Clean water has to reach a floor scrubber's front roller evenly along its length. Design the piece that spreads it. It lies across the brush deck, between two rollers.

Neighbours, measured from the piece's own axis:
- two side plates, 524 mm apart, each with a 6.6 mm hole on the axis;
- the front roller, 80 mm in diameter and 504 mm long, its axis 66 mm ahead and 21 mm lower;
- hood edges 7 mm above, with a 16 mm wide slot between them, through which a hose elbow with an M5 thread comes down at mid-length;
- a litter tray, its rim 23 mm below.

The pump gives up to 1.5 litres a minute at no more than 1 bar, with detergent in the water. The deck's sides gain if the piece also holds them apart. Yearly need: 1,500.

A plain tube does both jobs, carrying water and spacing the plates. I saw 304 stainless tube, 12 mm outside and 5 mm inside, to 524 mm. Detergent does not attack it, and a 5 mm bore is already the tapping size for M6, so the end screws that clamp the plates also plug the tube. They and the hose elbow go in with thread sealant, since parallel threads leak when dry.

Ten jets of 0.8 mm stand 50 mm apart, the outermost 225 mm from the middle. Together they open 5.0 mm², about a quarter of the bore's 19.6 mm². Most of the pressure drop is then at the jets, and the far ones get nearly as much as the near ones. At full flow the water leaves at 25 cm³/s / 5 mm² = 5 m/s.

The jets point 15 degrees below level. The water passes over the tray's rim and meets the bristles a little above the roller's axis. The M5 feed hole sits on top at mid-length, in a 3.5 mm wall.

The model, in OpenSCAD:

```openscad
// Spray bar.

$fn = 96;

PLATE_X = 262;
SPRAY_D = 12;
SPRAY_BORE = 5;
JET_D = 0.8;
JETS = [-225 : 50 : 225];
JET_ANGLE = 15;  // below horizontal, towards +y

END_D = 6;
END_DEPTH = 10;
INLET_D = 5;
CUT_LENGTH = 8;  // from the bar's axis out through its wall
eps = 0.01;

module x_rod(d, length) {
    rotate([0, 90, 0])
        cylinder(d = d, h = length, center = true);
}

difference() {
    x_rod(SPRAY_D, 2 * PLATE_X);
    x_rod(SPRAY_BORE, 2 * PLATE_X + 2 * eps);

    // Wider sockets at both ends
    for (side = [-1, 1])
        translate([side * (PLATE_X - END_DEPTH / 2 + eps / 2), 0, 0])
            x_rod(END_D, END_DEPTH + eps);

    // Inlet
    cylinder(d = INLET_D, h = CUT_LENGTH);

    // Jets
    for (x = JETS)
        translate([x, 0, 0])
            rotate([-90 - JET_ANGLE, 0, 0])
                cylinder(d = JET_D, h = CUT_LENGTH);
}
```
